This shaft carries a robot's forearm and turns it by ±200 degrees. Let z = 0 be the reducer's output face, which has a 70 mm recess 3.5 mm deep and twelve M5 threads on a 114 mm circle. A ball bearing, 100 × 125 × 13 mm, has its inner ring from z = 79 to 92, and a seal runs at 100 mm diameter from 93 to 105. The forearm's 100 mm pilot bore bottoms at z = 111, with six M8 screws on an 84 mm circle, at 25, 90, 155, 205, 270 and 335 degrees from x, and an 8 mm dowel at radius 40 and -57.5 degrees. A 50 mm passage must stay open; a 54 mm liner enters it from the reducer's side, up to z = 7. The liner stands still, and an O-ring round it at z = 3.5, of 1.5 mm cord in a groove 52.5 mm across, must seal against the turning shaft. Cables coil round the shaft between radii of 37 and 67 mm, then pass forward with 16 mm plugs, through two 18 mm holes in the forearm on a 76 mm circle, at 57.5 and 122.5 degrees. Peak loads are 1,225 N m in bending and 190 N m in torsion. 2,000 a year.

Between a 50 mm passage and the cable coil little radius is left, so the material has to be strong: 42CrMo4, quenched and tempered, turned from hollow bar.

The waist is 57.5 mm across. Its section modulus is 7,990 mm³, so 1,225 N m gives 153 MPa, and fillets of 5 mm at both shoulders soften the step, though the cable holes cut into the front one. The waist also stays inside the two 18 mm cable holes, whose inner edges lie at radius 29 in the journal.

A 14 mm flange takes the reducer's M5 screws. Their heads are sunk to leave 8 mm of grip and a smooth face beside the coil. The journal has a 104 mm shoulder for the bearing, then 100.02 mm for a light press, then 99.96 for the seal and the forearm's pilot; both seats are ground. The bore opens to 55 mm over its first 11 mm to clear the liner and to squeeze its O-ring by 0.25 mm, or 17%. The ring rubs there, so this bore is finished to Ra 0.4.

The model, in CadQuery:

```python
"""Roll shaft."""

import math
import cadquery as cq

FOREARM_LENGTH = 795
PASSAGE = 50
PLAY = 0.04
TIGHT = 0.02
PITCH = {3: 0.5, 4: 0.7, 5: 0.8, 6: 1, 8: 1.25, 10: 1.5, 12: 1.75, 16: 2}
CLEAR = {3: 3.4, 4: 4.5, 5: 5.5, 6: 6.6, 8: 9, 10: 11, 12: 13.5, 16: 18}


def polar(r, angle):
    return (r * math.cos(math.radians(angle)), r * math.sin(math.radians(angle)))


def circle_of(d, angles):
    return [polar(d / 2, a) for a in angles]


def spaced(count, first=0):
    return tuple(first + 360 * k / count for k in range(count))


DOWEL_D = 8
ROLL_UNIT_BODY_D, ROLL_UNIT_OUT_Z = 126, 45
ROLL_UNIT_OUT_PCD, ROLL_UNIT_OUT_M, ROLL_UNIT_OUT_ANGLES = 114, 5, spaced(12, 15)
LINER_WAY = 55
COIL_BUSH_D = 18


def blind_hole(d, depth, drill_d, drill_depth):
    """A tapped or reamed hole below z = 0, with the drilled hole and its point beneath."""
    r, core = d / 2, drill_d / 2
    return (
        cq.Workplane("XZ")
        .polyline([
            (0, 0),
            (0, -drill_depth - core * math.tan(math.radians(20))),
            (core, -drill_depth),
            (core, -depth),
            (r, -depth),
            (r, 0),
        ])
        .close()
        .revolve(360, (0, 0), (0, 1))
        .val()
    )


ROLL_SEAT = 145
ROLL_FRONT = 295
ROLL_BEARING = (100, 125, 13)
ROLL_BEARING_X = 269
ROOT_X = ROLL_FRONT + 2 - FOREARM_LENGTH
ROOT_PCD, ROOT_ANGLES, ROOT_DOWEL, CABLE_HOLES = 84, (25, 90, 155, 205, 270, 335), polar(40, -57.5), circle_of(76, (57.5, 122.5))
ROOT_SCREWS = circle_of(ROOT_PCD, ROOT_ANGLES)
EDGE = 0.4

SHAFT_X, SPIGOT_D, SPIGOT_H, SHAFT_FLANGE_T, SHAFT_GRIP, WAIST_D, WAIST_FILLET = ROLL_SEAT + ROLL_UNIT_OUT_Z, 70, 3, 14, 8, 57.5, 5
SHAFT_END, JOURNAL_L, LINER_ROOM, SHAFT_SEAT = FOREARM_LENGTH + ROOT_X + 4 - SHAFT_X, 36, 8, ROLL_BEARING_X - SHAFT_X

spigot_r = (SPIGOT_D - PLAY) / 2
flange_r = (ROLL_UNIT_BODY_D - 0.5) / 2
waist_r = WAIST_D / 2
shoulder_r = (ROLL_BEARING[0] + 4) / 2
bearing_r = (ROLL_BEARING[0] + TIGHT) / 2
front_r = (ROLL_BEARING[0] - PLAY) / 2
liner_r = LINER_WAY / 2
passage_r = PASSAGE / 2
journal_z = SHAFT_END - JOURNAL_L
front_z = SHAFT_END - 18

# The (radius, z) line, with free edges chamfered and the slight rise to the bearing ramped.
profile = [
    (spigot_r - EDGE, -SPIGOT_H),
    (spigot_r, -SPIGOT_H + EDGE),
    (spigot_r, 0),
    (flange_r - EDGE, 0),
    (flange_r, EDGE),
    (flange_r, SHAFT_FLANGE_T - EDGE),
    (flange_r - EDGE, SHAFT_FLANGE_T),
    (waist_r, SHAFT_FLANGE_T),
    (waist_r, journal_z),
    (shoulder_r - EDGE, journal_z),
    (shoulder_r, journal_z + EDGE),
    (shoulder_r, SHAFT_SEAT - EDGE),
    (shoulder_r - EDGE, SHAFT_SEAT),
    (bearing_r, SHAFT_SEAT),
    (bearing_r, front_z - 2 * EDGE),
    (front_r, front_z),
    (front_r, SHAFT_END - EDGE),
    (front_r - EDGE, SHAFT_END),
    (passage_r + EDGE, SHAFT_END),
    (passage_r, SHAFT_END - EDGE),
    (passage_r, LINER_ROOM + EDGE),
    (passage_r + EDGE, LINER_ROOM),
    (liner_r, LINER_ROOM),
    (liner_r, -SPIGOT_H + EDGE),
    (liner_r + EDGE, -SPIGOT_H),
]

shaft = (
    cq.Workplane("XZ")
    .polyline(profile)
    .close()
    .revolve(360, (0, 0), (0, 1))
    .edges("%CIRCLE")
    .filter(lambda e: math.isclose(e.radius(), waist_r))
    .fillet(WAIST_FILLET)
)

# reducer screws
# Their heads are sunk, so that the roll coil lies against a smooth face.
shaft = (
    shaft.copyWorkplane(cq.Workplane("XY", origin=(0, 0, SHAFT_FLANGE_T)))
    .pushPoints(circle_of(ROLL_UNIT_OUT_PCD, ROLL_UNIT_OUT_ANGLES))
    .cboreHole(CLEAR[ROLL_UNIT_OUT_M], 9.5, SHAFT_FLANGE_T - SHAFT_GRIP, depth=SHAFT_FLANGE_T)
)

end = cq.Workplane("XY", origin=(0, 0, SHAFT_END))

# forearm screws
screw_hole = blind_hole(8, 18, 6.8, 18 + 2 * PITCH[8])
shaft = shaft.cut(end.pushPoints(ROOT_SCREWS).eachpoint(lambda loc: screw_hole.moved(loc), True))

# dowel
dowel_hole = blind_hole(DOWEL_D, 11, DOWEL_D - 0.2, 11 + 1)
shaft = shaft.cut(end.pushPoints([ROOT_DOWEL]).eachpoint(lambda loc: dowel_hole.moved(loc), True))

# cable holes
shaft = shaft.cut(end.pushPoints(CABLE_HOLES).circle(COIL_BUSH_D / 2).extrude(-(JOURNAL_L + WAIST_FILLET)))

result = shaft
```
